- One side of the wooden frame round a chessboard top; four make a square of 535 mm outside.
- Heights count down from the playing surface. The board panel is 519.8 mm square and 6.6 mm thick with its veneer, and finishes flush.
- A plastic cover's flange lies at 40 mm; the frame must not touch it.
- Plywood keys, 11 mm thick, tie the corners from inside. Their upper face is at 24.8 mm; they reach 10 mm from the outer faces, and 42 mm along each side from there.
- Inside, moving parts come to 251 mm from the table's middle.
- A hand leaning on a corner puts 134 N through the frame into one key.
- The outside is seen and touched daily, in rooms with dry winters.
- 2,000 a year.

This is the face of the table, so it is solid walnut, mitred on the saw, routed and oiled.

Thickness comes from inside: at 15 mm the inner face stands 252.5 mm from the middle, 1.5 mm clear of the moving parts. Height is 39.5 mm, which leaves 0.5 mm over the cover. A rebate 6.6 mm deep takes the panel flush. It leaves a 7.5 mm lip outside and a 7.5 mm ledge to glue the panel on.

A mitre glued on end grain alone is weak, so each end has a groove for the key, 5 mm deep and 11.1 mm high, running out through the mitre. It is 4 mm longer than the key's leg, because the cutter leaves a 4 mm radius at its end. At each corner the lean presses on 5 mm ledges of about 385 mm² in all, with 134 / 385 = 0.35 MPa. Behind the groove 10 mm of walnut remains. The upper outer edge is rounded to 1 mm for the hand.

CAD program (build123d, mm):

```python
"""Frame rail. Along x, its outer face on y = 0 and its lower edge on z = 0."""

from build123d import *

TOP = 620  # playing surface above the floor
TABLE, FRAME_H, FRAME_EDGE = 535, 39.5, 1
FRAME_T, LIPPING = 15, 7.5
VENEER_T = 0.6
PANEL_T = 6
REBATE_H = VENEER_T + PANEL_T
KEY_T, KEY_HOUSED, KEY_LEG, KEY_PLAY = 11, 5, 42, 0.1  # plywood keys across the mitres, faced to thickness
KEY_GROOVE_R = 4
POST_L = 25
INSERT_FLANGE = (10, 1.2)
TRAY_H = 28
TRAY_T = 2
TRAY_GAP = 0.5  # under the frame, so that the corner posts carry the top and the tray only covers
CHASSIS_T = 4
FRAME_Z = TOP - FRAME_H
TRAY_Z = FRAME_Z - TRAY_GAP - TRAY_H
CHASSIS_Z = TRAY_Z + TRAY_T
DECK = CHASSIS_Z + CHASSIS_T
KEY_LIFT = DECK + POST_L + INSERT_FLANGE[1] - FRAME_Z


def key_housings():
    """On a rail's inner face; each runs out through the mitre."""
    with BuildSketch() as housings:
        with Locations(*[(s * (TABLE / 2 - FRAME_T + KEY_HOUSED), KEY_LIFT + KEY_T / 2) for s in (-1, 1)]):
            RectangleRounded(2 * (KEY_LEG + KEY_GROOVE_R), KEY_T + KEY_PLAY, KEY_GROOVE_R)
    return housings.sketch


with BuildPart() as rail:
    with BuildSketch():
        Polygon((-TABLE / 2, 0), (TABLE / 2, 0), (TABLE / 2 - FRAME_T, FRAME_T), (FRAME_T - TABLE / 2, FRAME_T), align=None)
    extrude(amount=FRAME_H)
    fillet(rail.edges().filter_by(Axis.X).group_by(Axis.Y)[0].sort_by(Axis.Z)[-1], FRAME_EDGE)
    with Locations((0, LIPPING, FRAME_H)):  # rebate for the panel
        Box(TABLE, FRAME_T, REBATE_H, align=(Align.CENTER, Align.MIN, Align.MAX), mode=Mode.SUBTRACT)
    extrude(Plane.XZ.offset(-FRAME_T) * key_housings(), KEY_HOUSED, mode=Mode.SUBTRACT)

result = rail.part
```
